A small brushed motor, shaft down, drives a toy drone's propeller through one pair of spur gears. This is the gear on the motor. Depths are measured down from the motor's front face.
- Motor shaft: 1 mm, ends at 5.0; straight knurl of 1.04 from 1.2 to 4.7.
- Mating wheel: acetal, 54 teeth, module 0.35, 20°, profile shift −0.4, tip diameter 19.3, centre distance 11.025; its teeth lie from 1.7 to 3.7 and float 0.2 either way.
- Holder above: underside at 0.8. Cap below: at 7 under the axis, rising to 5.6 at 2 mm from it on the side away from the wheel.
- Torque 1.4 mN m at 41,400 rpm; 2.3 mN m when the propeller jams.
- Runs dry. In assembly it slides endwise into mesh.
- 300,000 a year.

The centre distance leaves 2 x 11.025/0.35 − 54 = 9 teeth. So few teeth are weak at the root, so the profile is shifted by +0.4, matching the wheel's −0.4. The root circle grows to 2.5 mm and leaves 0.76 mm of wall round the bore. With a full addendum the shifted teeth would run almost to a point; 0.8 of a module leaves tips about 0.15 wide.

It is moulded in PA6, which runs dry against acetal. At this number a mould beats cutting teeth, and a gate in the middle of the closed end fills them evenly.

The bore is 0.96 for the 1.04 knurl, so the knurl bites and a smooth bore needn't hold the torque. It is blind: pressing the pinion home on the shaft's end sets its height. The teeth are 4.4 long and cover the wheel through its whole float. A 0.6 chamfer at the lower end guides them into mesh and clears the cap.

The part in build123d (millimetres):

```python
"""Pinion, on the z axis with its closed end down. The motor's front face is at z = 45.6, and the brief's depths run down from there."""

import math
from build123d import *

DRAFT = 0.7
MODULE = 0.35
PINION_TEETH = 9
SHIFT = 0.4
BACKLASH = 0.1
MOTOR_SHAFT_L = 5
MOTOR_Z = 45.6
MOTOR_KNURL_D = 1.04
PRESS = 0.08  # taken up by the knurl on the motor shaft, which bites into the bore
PINION_Z = 40
PINION_W = 4.4
PINION_NOSE = 0.6


def polar(r, angle):
    return r * math.cos(math.radians(angle)), r * math.sin(math.radians(angle))


def slope(angle):
    return math.tan(math.radians(angle))


def post(d, z0, z1, draft=DRAFT, mode=Mode.ADD):
    """A round boss or hole at the current places: d across at z0, narrowing toward z1."""
    far = d - 2 * abs(z1 - z0) * slope(draft)
    low, high = (d, far) if z1 > z0 else (far, d)
    with Locations((0, 0, (z0 + z1) / 2)):
        if draft:
            Cone(low / 2, high / 2, abs(z1 - z0), mode=mode)
        else:
            Cylinder(d / 2, abs(z1 - z0), mode=mode)


def bore(d, z0, z1, draft=0):
    post(d, z0, z1, draft, Mode.SUBTRACT)


def tooth_outline(teeth, shift, addendum):
    """Involute teeth of 20 degrees, the first on +x. Backlash and roots allow 0.1 of error in the centre distance."""
    pressure, pitch_r = math.radians(20), MODULE * teeth / 2
    base, tip, root = pitch_r * math.cos(pressure), pitch_r + MODULE * (addendum + shift), pitch_r + MODULE * (shift - 1.35)
    involute = lambda a: math.tan(a) - a
    thick = MODULE * (math.pi / 2 + 2 * shift * math.tan(pressure)) - BACKLASH / 2
    half = lambda r: math.degrees(thick / (2 * pitch_r) + involute(pressure) - involute(math.acos(min(base / r, 1))))
    start, step = max(base, root), 360 / teeth
    with BuildLine() as tooth:
        for way in (-1, 1):
            ThreePointArc(*[polar(r, way * half(r)) for r in (start, (start + tip) / 2, tip)])
            if start > root:
                Line(*[polar(r, way * half(start)) for r in (root, start)])
        Line(*[polar(tip, way * half(tip)) for way in (-1, 1)])
        Line(polar(root, half(start)), polar(root, step - half(start)))
    with BuildSketch() as outline:
        make_face([edge.rotate(Axis.Z, k * step) for k in range(teeth) for edge in tooth.edges()])
    return outline.sketch


def lead_in(d, z, way, size=0.25):
    """A chamfer at the mouth of a bore that runs from z along way."""
    bore(d + 2 * size, z, z + way * size, 45)


def tooth_chamfer(tip_d, z, way, size):
    """Breaks the ends of the teeth that lie at z, so that they slide into mesh; the teeth run from there along way."""
    with BuildPart() as ring:
        with BuildSketch(Plane.XZ):
            Polygon((tip_d / 2 - size, z), (tip_d / 2 + 0.1, z), (tip_d / 2 + 0.1, z + way * (size + 0.1)), align=None)
        revolve(axis=Axis.Z)
    return ring.part


with BuildPart() as pinion:
    extrude(Pos(0, 0, PINION_Z) * tooth_outline(PINION_TEETH, SHIFT, 0.8), amount=PINION_W)
    add(tooth_chamfer(MODULE * (PINION_TEETH + 1.6 + 2 * SHIFT), PINION_Z, 1, PINION_NOSE), mode=Mode.SUBTRACT)
    bore(MOTOR_KNURL_D - PRESS, MOTOR_Z - MOTOR_SHAFT_L, PINION_Z + PINION_W)  # blind: it is pressed home on the shaft's end
    lead_in(MOTOR_KNURL_D - PRESS, PINION_Z + PINION_W, -1, 0.15)

result = pinion.part
```
